A 17 g electric motor lies in the open neck of a small plastic gearbox, and nothing yet stops it from sliding out backward. Design the piece that keeps it in, through parcel shocks of about 50 g. It should come off by hand when a motor is changed.

Measure from the motor's flat rear face, forward. The face is 20 mm across and 15 mm over two flats. A bearing boss 8 mm across stands 2 mm out of its middle, and the shaft turns inside it and stands out 0.5 mm more. On one of the flats, 2.4 mm forward of the datum, two solder tags stand out 1.1 mm, 7 mm to either side of the middle, and a 1.1 mm lead leaves each of them. The gearbox neck is 17.4 mm over its two flat sides. On the middle of each side stands a lug, 3.6 mm wide and 1.8 mm high, from 17.1 to 19.5 mm forward of the datum. Indoor use. We build 40,000 gearmotors a year.

The shock asks for 0.017 x 50 x 9.81 = 8.3 N, and the piece must stretch over two lugs by hand. A stiff clip would need close tolerances on motor and case. A band of soft TPU takes them up, and it is moulded in one piece.

It is a U, 0.8 mm thick and 13 mm wide at the bottom, and 17.4 mm inside to lie on the neck. Each leg has a 3.9 mm wide window whose far edge, before fitting, is 17.5 mm from the motor's face. The lug's front is at 19.5 mm, so the edge is drawn 2 mm forward and held there. A leg has about 8.6 mm² of section up to its window but only 3 to 4 mm² beside it, and so stretches like one of 6.5 mm² throughout. With a modulus near 40 MPa, 1 N stretches a leg by 0.07 mm. But the legs lie 1.2 mm outside the motor's flats, so their pull also bends the strap's corners in, by 0.2 mm or more for the first newton and by about 1 mm until they lie round the motor's edge. The other 1 mm stretches the legs, by about 6%, and gives about 14 N a leg and 28 N in all. The bottom stretches too, round its hole, and if it slides freely on the motor the total is nearer 20 N. This is an estimate to be tested.

A draw of only 0.3 mm would keep the motor in, but not still. It gives at most about 1 N a leg and 2 N in all, far under the shock's 8.3 N. TPU can lose about half its tension in time, and a few tenths of tolerance on motor, case and strap can use up the whole 0.3 mm. With 2 mm, half of even 20 N is 10 N, still more than 8.3 N. If tolerances take 0.3 mm as well, about 7 N is left: the shock then shifts the motor by about 0.1 mm, and the strap draws it back.

On and off, one leg at a time passes over its lug, with a pull of 10 to 20 N, which finger and thumb can give.

An 8.2 mm hole clears the bearing boss. At the solder tags the leg is 12.1 mm wide and passes between the leads, which leave 12.9 mm. The legs taper toward their ends and run 2.5 mm past the windows, which closes the loop and gives a fingernail a grip. In place they end 22 mm from the motor's face, 0.7 mm short of the block that the gearbox is bolted to.

CAD program (build123d, mm):

```python
"""Motor strap. A U along z: its bottom bears on the motor's end cap at z = 0, and it is stretched until its windows hook over the lugs."""

from build123d import *

CASE_H = 22.4
MOTOR_X = 25.8
NECK_HALF = 8.7
LUG_X, LUG_L, LUG_W = 32.5, 2.4, 3.6
MOTOR_L = 25.0
STRAP_T, STRAP_W, STRAP_STRETCH = 0.8, 13.0, 2.0  # the corners bend in and use up about half of the stretch
STRAP_END = MOTOR_X + MOTOR_L

lug = STRAP_END - LUG_X - STRAP_STRETCH
length = lug + LUG_L / 2 + 2.5  # the stretched legs end short of the gearbox's mounting block
with BuildPart() as strap:
    with BuildSketch(Plane.XZ) as section:
        with Locations((0, -STRAP_T)):
            Rectangle(2 * (NECK_HALF + STRAP_T), length + STRAP_T, align=(Align.CENTER, Align.MIN))
        fillet(section.vertices().group_by(Axis.Y)[0], 1.2 + STRAP_T)
        RectangleRounded(2 * NECK_HALF, 2 * length, 1.2, align=(Align.CENTER, Align.MIN), mode=Mode.SUBTRACT)
    extrude(amount=STRAP_W / 2, both=True)
    with BuildSketch(Plane.YZ):
        Polygon((-STRAP_W / 2, -1), (STRAP_W / 2, -1), (3.6, length), (-3.6, length), align=None)
        with Locations((0, lug + LUG_L / 2)):
            Rectangle(LUG_W + 0.3, LUG_L + 2, align=(Align.CENTER, Align.MAX), mode=Mode.SUBTRACT)
    extrude(amount=CASE_H, both=True, mode=Mode.INTERSECT)
    Hole(4.1)

result = strap.part
```
